It joins a welding robot's wrist bracket to the reducer of the last axis and encloses the gears between them. Datum: the wrist's centre, z along the last axis; (x, y) across it; mm.

- Bracket: flat face at z 40, 120 across. Four M5 screws from behind at (−14, ±50) and (44, ±27), reaching 9 in. Two 4 mm dowels at (14, ±50), standing 4 out.
- Reducer, from the front: flange 93 × 8, seated at z 62; spigot 72 × 14; eight M3 screws on 84, reaching 8 in.
- A wheel 61.5 across turns on the axis up to z 46; its pinion, 28.5 across, at (−43, 0) up to z 46.5.
- Moment up to 45 N m. Low weight counts.
- Front end at z 75 at most.
- A mark shows the axis's zero, where it lines up with one on the torch's turning mount at (0, 49), z 80.
- 400 a year.

Nearly everything here is round about one axis, so I turn the housing from 6061-T6 tube and mill only what is not. The 72 mm bore and the reducer's seat come from one set-up and run true to each other.

It is 120 mm across at the bracket and 32 mm long. From z 62 it steps down to 110 mm, which leaves an 8 mm wall round the reducer's flange.

The pinion reaches 57 mm from the axis, outside the bore. A pocket 29.5 mm across and 7 mm deep makes room for it and leaves just over 2 mm of wall. That is thin, but no screw stands there.

One dowel gets a reamed hole and the other a slot that points at the first, so both fit in spite of small errors in their distance. The M5 threads are 11 mm deep, the M3 threads 9. A shallow 3 mm dimple on the rim marks zero. Six flutes are milled round the outside.

The part in CadQuery (millimetres):

```python
"""Wrist housing."""

import math
import cadquery as cq

FLANGE_DISTANCE = 100
STOCK = 3  # how far a hole's cut runs out past the face
LEAD_IN = 0.5
DRILL_POINT = 140
MIDDLE_OF_H7 = 0.02
PITCH = {3: 0.5, 5: 0.8}


def drill(d, depth, pilot, pilot_depth):
    """A hole down from the origin, with the drilled hole under its thread or reamed part."""
    point = pilot / 2 / math.tan(math.radians(DRILL_POINT / 2))
    section = [
        (0, -pilot_depth - point),
        (pilot / 2, -pilot_depth),
        (pilot / 2, -depth),
        (d / 2, -depth),
        (d / 2, STOCK),
        (0, STOCK),
    ]
    return cq.Workplane("XZ").polyline(list(dict.fromkeys(section))).close().revolve(360, (0, 0), (0, 1))


def tapped(size, depth):
    return drill(size, depth, size - PITCH[size], depth + 3 * PITCH[size])


def reamed(d, depth):
    return drill(d, depth, d - 0.2, depth + 1)


def gear_radius(module, teeth, helix=0):
    return module * teeth / 2 / math.cos(math.radians(helix))


J6_GEAR_OD = 93
J6_GEAR_SPIGOT = 72
J6_GEAR_HEIGHT = 30
CASE_BOLTS_PCD, CASE_BOLTS_COUNT, CASE_BOLTS_SIZE = 84, 8, 3

J6_MODULE = 1
J6_PINION_TEETH = 25
J6_WHEEL_TEETH = 56
PINION_Y = -43
J6_HELIX = math.degrees(math.acos(J6_MODULE * (J6_PINION_TEETH + J6_WHEEL_TEETH) / (-2 * PINION_Y)))
J6_PINION_TIPS = round(2 * (gear_radius(J6_MODULE, J6_PINION_TEETH, J6_HELIX) + J6_MODULE), 1)
WRIST_RING = 120
WRIST_JOINT = 40
WRIST_FRONT = 72
J6_SEAT = FLANGE_DISTANCE - 8 - J6_GEAR_HEIGHT
WRIST_SCREWS = [(-14, -50), (44, -27), (44, 27), (-14, 50)]
WRIST_DOWELS = [(14, -50), (14, 50)]

# the ring, with a lead-in on each edge that stands out
rim, front = WRIST_RING / 2, WRIST_RING / 2 - 5
spigot, recess = J6_GEAR_SPIGOT / 2, (J6_GEAR_OD + 1) / 2
outside = [
    (rim - LEAD_IN, WRIST_JOINT),
    (rim, WRIST_JOINT + LEAD_IN),
    (rim, J6_SEAT - LEAD_IN),
    (rim - LEAD_IN, J6_SEAT),
    (front, J6_SEAT),
    (front, WRIST_FRONT - LEAD_IN),
    (front - LEAD_IN, WRIST_FRONT),
]
inside = [
    (spigot + LEAD_IN, WRIST_JOINT),
    (spigot, WRIST_JOINT + LEAD_IN),
    (spigot, J6_SEAT - LEAD_IN),
    (spigot + LEAD_IN, J6_SEAT),
    (recess, J6_SEAT),
    (recess, WRIST_FRONT - LEAD_IN),
    (recess + LEAD_IN, WRIST_FRONT),
]
housing = cq.Workplane("XZ").polyline(outside + inside[::-1]).close().revolve(360, (0, 0), (0, 1))

# room for the pinion
joint = cq.Workplane("XY", origin=(0, 0, WRIST_JOINT))
housing = housing.cut(joint.center(PINION_Y, 0).circle((J6_PINION_TIPS + 1) / 2).extrude(7))

# screws and dowels in the joint face
screw = tapped(5, 11).rotate((0, 0, 0), (1, 0, 0), 180)
for x, y in WRIST_SCREWS:
    housing = housing.cut(screw.translate((x, y, WRIST_JOINT)))
dowel = reamed(4, 7).rotate((0, 0, 0), (1, 0, 0), 180)
housing = housing.cut(dowel.translate((*WRIST_DOWELS[0], WRIST_JOINT)))

# for a dowel that only clocks its piece
slot_width = 4 + MIDDLE_OF_H7
housing = housing.cut(
    cq.Workplane("XY", origin=(*WRIST_DOWELS[1], WRIST_JOINT)).slot2D(1 + slot_width, slot_width, 90).extrude(7)
)

# flutes round the rim
housing = housing.cut(
    cq.Workplane("XY", origin=(0, 0, 50)).polarArray((WRIST_RING + 8) / 2, 0, 360, 6).circle(8).extrude(12)
)

# threads for the reducer's flange
case_hole = tapped(CASE_BOLTS_SIZE, 2 * CASE_BOLTS_SIZE + 3).translate((CASE_BOLTS_PCD / 2, 0, J6_SEAT))
for k in range(CASE_BOLTS_COUNT):
    housing = housing.cut(case_hole.rotate((0, 0, 0), (0, 0, 1), (k + 0.5) * 360 / CASE_BOLTS_COUNT))

# zero mark
mark = drill(3, 1, 3, 1).rotate((0, 0, 0), (1, 0, 0), -90)
housing = housing.cut(mark.translate((0, WRIST_RING / 2 - 5, 67)))

result = housing
```
